At the top of an electrolyzer stack, 450 A must pass from a 224 × 178 mm terminal plate to two M12 cable lugs, 50 mm apart, beyond the head's edge at x = −169. From the plate's centre, plastic liners come up through the part, 178 × 24 mm at y = ±69 and 18 × 34 mm at (−101, 24.5), as do 6 mm guide pins at (104, 60) and (−104, −45), and rods in 26 mm sleeves stand at x = −130, y = 0 and ±65. Above lies a 3 mm insulator, whose windows clear the liners by 0.15 mm and which reaches to x = −183, then an earthed plate, bored back 4 mm deep to 35 mm round these rods and 15 mm round the pins, with a hydrogen fitting 34 mm wide, pointing toward −x at y = 32.5, its axis 22 mm above this part's top face; bare metal needs 5.5 mm clearance and 6.3 mm creepage, at up to 80 °C, for 100 stacks a year.

The current has to leave between three rods and under a hydrogen fitting. Half-hard copper, 10 mm thick, is laser-cut and bent once, so no joint lies in its path.

The neck is 100 mm wide, as the outer sleeves stand 104 mm apart, and has a 30 mm hole for the middle rod. Its tightest section runs past that hole and the hydrogen liner's window: about 50 × 10 = 500 mm², or 0.9 A/mm².

The windows stand 3.5 mm off the liners. Creepage to the earthed plate is then 3.35 mm to the insulator's edge, 0.4 for the copper's broken edge and 3 through the insulator: 6.75 mm. At the guide pins it is 3 through the insulator and 4 up the pin to the end of the plate's wider bore: 7 mm. The rods have more.

A flat tab would pass 22 − 17 = 5 mm under the fitting, too close and with no room for lugs. Bent down by 15 degrees, it would lie about 12 mm lower at the lugs. That is not enough where the fitting reaches out over a lug: of the 5 + 12 = 17 mm, lug, washer and M12 screw head take about 5 + 2.5 + 7.5 = 15 mm, which would leave 2 mm of the 5.5 mm needed. So the bend is 30 degrees, which lowers the tab by about 25 mm at the lugs: 5 + 25 − 15 = 15 mm remain, and about 10 mm over the raised edge of a tilted screw head at the inner end of its slot. The tab's slots are 13.5 × 20 mm, so the lugs can shift lengthwise, and it is tinned for their contact.

The part in CadQuery (millimetres):

```python
"""Upper collector. The minus pole. It stands back from the liners, and its tab is bent down, away from the hydrogen port."""

import cadquery as cq

DEBURR = 0.4
ROD_X = 130
ROD_PITCH_Y = 65
COLLECTOR_T, COLLECTOR_ROD_HOLE = 10, 30
TAB_W = 100
TAB_CORNER = 4
TAB_SLOT_L, TAB_SLOT_W, TAB_SLOT_PITCH, TAB_SLOT_BACK = 20, 13.5, 50, 32  # for M12 lugs
TAB_BEND_X, TAB_BEND_R, TAB_BEND_ANGLE, TAB_LEG = 178, 15, 30, 76  # the lugs' screw heads clear the hydrogen fitting
TAB_BEND = (-TAB_BEND_X, 0, -TAB_BEND_R), (-TAB_BEND_X, -1, -TAB_BEND_R)
CREEP_WINDOW = 3.5
CELL_L, CELL_W, CELL_CORNER = 224, 178, 7
WATER_HOLE, WATER_HOLES, WATER_PITCH, WATER_Y = 12, 8, 22, 69  # supply and return channels
WATER_SPAN = (WATER_HOLES - 1) * WATER_PITCH
GAS_HOLE, GAS_X, GAS_Y = 6, -101, ROD_PITCH_Y / 2  # hydrogen channel
GAS_SPAN = 16
GAS_MIDDLE = (GAS_X, GAS_Y - GAS_SPAN / 2)
GUIDE_HOLE = 6.2
GUIDES = [(104, 60), (-104, -45)]  # uneven, so that a layer fits one way only
LINER_WALL = 6


def collector_openings():
    """The windows around the liners and the hole for the middle rod."""
    rim = 2 * (LINER_WALL + CREEP_WINDOW)
    water_w, gas_w = WATER_HOLE + rim, GAS_HOLE + rim
    return (
        cq.Workplane("XY")
        .pushPoints([(0, -WATER_Y), (0, WATER_Y)])
        .slot2D(WATER_SPAN + water_w, water_w)
        .pushPoints([GAS_MIDDLE])
        .slot2D(GAS_SPAN + gas_w, gas_w, 90)
        .pushPoints([(-ROD_X, 0)])
        .circle(COLLECTOR_ROD_HOLE / 2)
        .extrude(COLLECTOR_T)
    )


def collector_body():
    """The collector as far as the root of its tab; the middle rod passes through its neck."""
    neck = cq.Workplane("XY", origin=(-TAB_BEND_X, 0, 0)).box(
        TAB_BEND_X - CELL_L / 2, TAB_W, COLLECTOR_T, centered=(False, True, False)
    )
    neck_corners = cq.selectors.BoxSelector(
        (-CELL_L / 2 - 1, -TAB_W / 2 - 1, 0), (-CELL_L / 2 + 1, TAB_W / 2 + 1, COLLECTOR_T)
    )
    return (
        cq.Workplane("XY")
        .box(CELL_L, CELL_W, COLLECTOR_T, centered=(True, True, False))
        .edges("|Z")
        .chamfer(CELL_CORNER)
        .union(neck)
        .edges("|Z")
        .edges(neck_corners)
        .fillet(TAB_CORNER)
        .cut(collector_openings())
        .faces("|Z")
        .edges("not <X")
        .chamfer(DEBURR)
        # the guide holes keep sharp edges
        .faces(">Z")
        .workplane(origin=(0, 0, 0))
        .pushPoints(GUIDES)
        .hole(GUIDE_HOLE)
    )


def flat_tab(length):
    """The tinned end of a collector, from its root toward -x."""
    slots = (
        cq.Workplane("XY", origin=(-TAB_BEND_X, 0, 0))
        .pushPoints([(TAB_SLOT_BACK - length, side * TAB_SLOT_PITCH / 2) for side in (-1, 1)])
        .slot2D(TAB_SLOT_L, TAB_SLOT_W)
        .extrude(COLLECTOR_T)
    )
    return (
        cq.Workplane("XY", origin=(-TAB_BEND_X - length, 0, 0))
        .box(length, TAB_W, COLLECTOR_T, centered=(False, True, False))
        .edges("|Z and <X")
        .fillet(TAB_CORNER)
        .cut(slots)
        .faces("|Z")
        .edges("not >X")
        .chamfer(DEBURR)
    )


section = cq.Sketch().rect(TAB_W, COLLECTOR_T).vertices().chamfer(DEBURR)
bend_y = -TAB_BEND_R - COLLECTOR_T / 2
bend = (
    cq.Workplane("YZ", origin=(-TAB_BEND_X, 0, COLLECTOR_T / 2))
    .placeSketch(section)
    .revolve(TAB_BEND_ANGLE, (0, bend_y), (-1, bend_y))
)
tab = flat_tab(TAB_LEG).rotate(*TAB_BEND, TAB_BEND_ANGLE)

result = collector_body().union(bend).union(tab)
```
